An open toothed belt drives a shuttle, and its two ends meet under the shuttle's plate. This part ties one end to the plate. Datum: the line where the ends meet, and the belt's centreline.

- The belt is 16 mm wide. Its smooth back lies 5.5 mm below the plate.
- A toothed clamp grips the belt from below. It has M3 threads 13.5 mm from the line and 10.5 either side.
- The plate has two 5 mm holes, 6.5 mm from the line and 6.5 either side, through a floor 2 mm thick. Washers and M3 screws can be fitted from above.
- An M3 screw, 3 mm above the belt's back on the centreline, must pass lengthwise to pull the other belt end closer. For its 5.5 mm head the plate has a groove underneath, 7 mm wide and 1 mm deep, from 27.5 mm off the line to the plate's end.
- Driving force to pass on: 200 N, reversing.
- Room: 32 mm wide up to 18.5 mm from the line, and 21 mm beyond.
- One a year.

Force has to go from belt to plate without slip, in a space 5.5 mm high. A milled 6061-T6 plate fills that height, so it backs the belt and bears on the shuttle's plate at once.

Two 4.97 mm bosses enter the plate's 5 mm holes and carry the drive in shear. Each has an M3 thread through it, which leaves 12 mm² of metal: 200 / 25 = 8 MPa. They stand 1.8 mm high in a 2 mm floor, so the washers press on the floor and the screws clamp the part tight.

It is 30 mm wide near the belt's end, where the two clamp screws pass outside the belt, and 19 mm where the room narrows. A 2.5 mm radius eases each inner corner. The clamp screws are countersunk, because the shuttle's plate lies directly on top.

A 3.2 mm hole runs the full length for the tension screw.

CAD program (FreeCAD, mm):

```python
"""Fixed anchor. Its bosses are short, so its screws clamp it to the plate. It passes the whole driving force on."""

import math

import FreeCAD as App
import Part
from FreeCAD import Vector

UP = Vector(0, 0, 1)
DOWN = Vector(0, 0, -1)
LEFT = Vector(-1, 0, 0)
SIDES = (1, -1)
CLEARANCE = {2: 2.4, 2.5: 2.7, 3: 3.4, 4: 4.5, 5: 5.5, 6: 6.6}
SUNK_HEAD = 2.24


def corners(x, y):
    return [(i * x, j * y) for i in SIDES for j in SIDES]


PROFILE = 40
DECK_T = 5
BASE_PAD = (100, 30, 2)
FRAME_TOP = BASE_PAD[2] + PROFILE
DECK_Z = FRAME_TOP + DECK_T
RAIL_H = 31
HOUSING_H = 45
AXIS_H = HOUSING_H / 2
AXIS_Z = DECK_Z + AXIS_H
RAIL_Z = DECK_Z + RAIL_H
BELT_BACK = 12
BLOCK_ABOVE = 9
CARRIAGE_Z = RAIL_Z + BLOCK_ABOVE
GRIP_FROM = 2
GRIP_STEP = 17.5
GRIP_TO = 34
GRIP_NARROW = 19
GRIP_ROOT = 2.5
GRIP_SCREW = (13.5, 10.5)
ANCHOR_W = 30
ANCHOR_T = CARRIAGE_Z - AXIS_Z - BELT_BACK
TENSION_H = 3
TENSION_HOLE = 3.2
BOSS, BOSS_D, BOSS_PLAY, BOSS_SLIDE = (6.5, 6.5), 5, 0.03, 0.1  # each anchor hangs in the plate by two bosses
BOSS_FLOOR = 2


def level(points, z):
    return [Vector(x, y, z) for x, y in points]


def studs(points, out, d, length):
    return [Part.makeCylinder(d / 2, length, p, out) for p in points]


def holes(points, out, d, depth):
    """Holes into a face that looks toward out."""
    return [Part.makeCylinder(d / 2, depth, p, out * -1) for p in points]


def sinks(points, out, d, mouth):
    """90 degree countersinks or lead-ins on holes of diameter d."""
    return [Part.makeCone(mouth / 2, d / 2, (mouth - d) / 2, p, out * -1) for p in points]


def sunk_holes(points, out, m, depth):
    return holes(points, out, CLEARANCE[m], depth) + sinks(points, out, CLEARANCE[m], SUNK_HEAD * m)


GRIP_HOLES, ANCHOR_BOSSES = corners(*GRIP_SCREW)[:2], corners(*BOSS)[:2]


def grip_outline(wide, end):
    """Wide near the belt's end, narrow where the room narrows."""
    w, n, r = wide / 2, GRIP_NARROW / 2, GRIP_ROOT
    mid = r * (1 - math.sqrt(0.5))
    narrow = Part.makePolygon([
        Vector(GRIP_STEP + r, -n, 0),
        Vector(end, -n, 0),
        Vector(end, n, 0),
        Vector(GRIP_STEP + r, n, 0),
    ])
    broad = Part.makePolygon([
        Vector(GRIP_STEP, n + r, 0),
        Vector(GRIP_STEP, w, 0),
        Vector(GRIP_FROM, w, 0),
        Vector(GRIP_FROM, -w, 0),
        Vector(GRIP_STEP, -w, 0),
        Vector(GRIP_STEP, -n - r, 0),
    ])
    roots = [
        Part.Arc(
            Vector(GRIP_STEP + r, side * n, 0),
            Vector(GRIP_STEP + mid, side * (n + mid), 0),
            Vector(GRIP_STEP, side * (n + r), 0),
        ).toShape()
        for side in SIDES
    ]
    return Part.Face(Part.Wire(narrow.Edges + [roots[0]] + broad.Edges + [roots[1]]))


def belt_anchor(boss_height):
    anchor = grip_outline(ANCHOR_W, GRIP_TO).extrude(UP * ANCHOR_T)
    anchor = anchor.cut(sunk_holes(level(GRIP_HOLES, ANCHOR_T), UP, 3, ANCHOR_T))
    anchor = anchor.fuse(studs(level(ANCHOR_BOSSES, ANCHOR_T), UP, BOSS_D - BOSS_PLAY, boss_height)).removeSplitter()
    return anchor.cut(holes(level(ANCHOR_BOSSES, 0), DOWN, 3, ANCHOR_T + boss_height))


plain = belt_anchor(BOSS_FLOOR - 2 * BOSS_SLIDE)
anchor = plain.cut(holes([Vector(GRIP_FROM, 0, TENSION_H)], LEFT, TENSION_HOLE, GRIP_TO))

result = anchor.removeSplitter()
Part.show(result)
```
